A magnet circling outside the body has to turn this disc by pulling on about 5 mg of iron oxide powder packed into one side of it. Powder packed to 25 percent by volume is what we can achieve. Keep it far from the axis.

From the disc's underside, on its axis:
- a fixed axle, 0.86 mm across, rises to 1.4 mm;
- the disc runs on a fixed ring face, 1.3 mm across, at 0;
- a fixed stub, 1.1 mm across, hangs down to 1.45 mm and limits lift;
- a bonded cap, 0.2 mm thick with a 1.3 mm centre hole, closes the powder in, its top at 1.4 mm;
- a drive pin at 2.25 mm radius stands on the cap. Its spigot, 0.41 mm across, reaches 0.7 mm below the cap.

The housing wall is at 2.85 mm radius. The pull towards the magnet may reach 0.73 N downward. The disc runs in saline, and 200 a year are needed.

Torque is powder times lever, so the well goes out to 2.5 mm radius in a disc of 2.7 mm, leaving a 0.2 rim. It takes a quarter of the disc, starts at 0.8 mm radius and is 1.0 deep. That is about 3.9 mm³. At 25 percent iron oxide of 5.2 g/cm³ it holds 5 mg.

The pin stands over the well, near its rim. A round boss, 0.8 mm across, therefore rises through the powder and holds a blind seat of 0.45 mm, 0.9 deep. The spigot leaves 0.2 at the bottom for adhesive, and the powder stays walled off.

The body is 1.2 thick. A hub, 1.26 across, rises another 0.2 through the cap. It centres the cap and meets the stub with 0.05 of end play, with no glue line in that height. The bore is 0.9, chamfered below to find the axle.

Acrylic is inert in saline and bonds well. Bore, hub, seat and well are milled in one set-up, so they share one centre.

The model, in FreeCAD:

```python
"""Driving disc."""

import math
import FreeCAD as App
import Part
from FreeCAD import Vector

CENTRES = 4.5
POCKET_R = 0.25  # sharp corners of the well keep a drill's radius
LEAD_IN = 0.1  # chamfer on bore, rim and hub
BORE_D = 0.9
STATIONS = 6
STEP = 360 / STATIONS
COVER_T = 0.2  # the cap over the powder
PIN_D = 0.9
PIN_R = CENTRES * math.sin(math.radians(STEP / 2))
DISC_R = PIN_R + PIN_D / 2
DISC_T = 1.2  # under its cap
PILOT_HOLE_D, PILOT_PLAY = 1.3, 0.04  # the disc's hub centres the cap and runs under the lid's stub
SEAT_D, SEAT_DEPTH, SEAT_BOSS_D = 0.45, 0.9, 0.8  # the pin's blind seat in the disc, walled off from the depot
WELL_ANGLE, WELL_DEPTH = 90, 1.0
WELL_IN_R, WELL_OUT_R = 0.8, DISC_R - 0.2


def polar(r, angle):
    return Vector(r * math.cos(angle), r * math.sin(angle), 0)


def arc(a, b, c):
    return Part.Arc(a, b, c).toShape()


def well_outline():
    """The quarter of the driving wheel that holds the depot, less the boss under the pin, which lies on +x."""
    half = math.radians(WELL_ANGLE / 2)
    side = polar(1, half + math.pi / 2)  # square to the straight side, out of the well

    # centres of the corner radii in the half above the x axis
    in_r = WELL_IN_R + POCKET_R
    out_r = WELL_OUT_R - POCKET_R
    boss_r = SEAT_BOSS_D / 2 + POCKET_R
    in_angle = half - math.asin(POCKET_R / in_r)
    out_angle = half - math.asin(POCKET_R / out_r)
    boss_angle = math.acos((out_r**2 + PIN_R**2 - boss_r**2) / (2 * out_r * PIN_R))
    boss_corner = polar(out_r, boss_angle)
    to_pin = (Vector(PIN_R, 0, 0) - boss_corner).normalize()

    # each corner: its centre and the directions to its two tangent points
    corners = []
    for centre, first, last in (
        (polar(in_r, in_angle), polar(-1, in_angle), side),
        (polar(out_r, out_angle), side, polar(1, out_angle)),
        (boss_corner, polar(1, boss_angle), to_pin),
    ):
        middle = (first + last).normalize()
        corners.append([centre + d * POCKET_R for d in (first, middle, last)])
    inner, outer, boss = corners

    upper = [
        arc(*inner),
        Part.LineSegment(inner[2], outer[0]).toShape(),
        arc(*outer),
        arc(outer[2], polar(WELL_OUT_R, (out_angle + boss_angle) / 2), boss[0]),
        arc(*boss),
    ]
    lower = [e.mirror(Vector(0, 0, 0), Vector(0, 1, 0)) for e in reversed(upper)]
    boss_side = arc(boss[2], Vector(PIN_R - SEAT_BOSS_D / 2, 0, 0), Vector(boss[2].x, -boss[2].y, 0))
    bore_side = arc(Vector(inner[0].x, -inner[0].y, 0), Vector(WELL_IN_R, 0, 0), inner[0])
    return Part.Face(Part.Wire(upper + [boss_side] + lower + [bore_side]))


disc = Part.makeCylinder(DISC_R, DISC_T)
disc = disc.makeChamfer(LEAD_IN, [e for e in disc.Edges if e.CenterOfMass.z < 0.001])
hub = Part.makeCylinder((PILOT_HOLE_D - PILOT_PLAY) / 2, COVER_T, Vector(0, 0, DISC_T))
hub = hub.makeChamfer(LEAD_IN, [e for e in hub.Edges if e.CenterOfMass.z > DISC_T + COVER_T - 0.001])
disc = disc.fuse(hub).removeSplitter()

well = well_outline().translated(Vector(0, 0, DISC_T - WELL_DEPTH)).extrude(Vector(0, 0, WELL_DEPTH))
disc = disc.cut(well)
disc = disc.cut(Part.makeCylinder(SEAT_D / 2, SEAT_DEPTH, Vector(PIN_R, 0, DISC_T - SEAT_DEPTH)))
disc = disc.cut(Part.makeCylinder(BORE_D / 2, DISC_T + COVER_T + 2, Vector(0, 0, -1)))
disc = disc.cut(Part.makeCone(BORE_D / 2 + LEAD_IN, BORE_D / 2, LEAD_IN))

result = disc.removeSplitter()
Part.show(result)
```
